In a survey boat's bottom, a PVC pipe of 250 mm outside diameter and 5 mm wall stands upright round a 240 mm opening, on a flat 3 mm plastic skin, and the joint must stay watertight for years. Pipes as delivered measure up to 250.8 mm. Strengthen that joint from inside the hull, where the flat reaches 144 mm from the pipe's axis; the pipe carries a 6.8 kg instrument at its top, and 100 boats are built a year.

The pipe's end alone offers 3,850 mm² of butt joint, and any rocking of the instrument would peel it. A ring round the foot adds 9,400 mm² on the pipe's side and over 12,000 mm² on the skin.

It is routed from 12 mm ABS sheet, which bonds to both neighbours. The outside is 280 mm, which stays on the flat. The bore is 250.3 mm, a close fit on a nominal pipe but too small for the largest one. Boring it for the largest would leave a loose joint on all the others, so the ring is slit instead: an 8 mm gap lets it spring open round any pipe in the tolerance, which widens the gap by less than 2 mm. Adhesive then fills the slit, so there is no leak path through it.

The model, in build123d:

```python
"""Well collar. It is slit, so that it springs round a pipe of any tolerance; adhesive fills the slit."""

from build123d import *

SUB = Mode.SUBTRACT
BASE = (Align.CENTER, Align.CENTER, Align.MIN)
FRAME_THICK = 12
WELL_D = 250
WELL_COLLAR_D = 280
WELL_COLLAR_SLIT = 8
GLUE_PLAY = 0.3


def turned(profile):
    """The solid of revolution about z with these corners (radius, z)."""
    return Solid.revolve(Face(Wire.make_polygon([(r, 0, z) for r, z in profile])), 360, Axis.Z)


def tube(outer, inner, z0, z1):
    return turned([(inner / 2, z0), (outer / 2, z0), (outer / 2, z1), (inner / 2, z1)])


with BuildPart() as collar:
    add(tube(WELL_COLLAR_D, WELL_D + GLUE_PLAY, 0, FRAME_THICK))
    with Locations((WELL_D / 2, 0)):
        Box(WELL_COLLAR_D - WELL_D + 2, WELL_COLLAR_SLIT, FRAME_THICK, align=BASE, mode=SUB)

result = collar.part
```
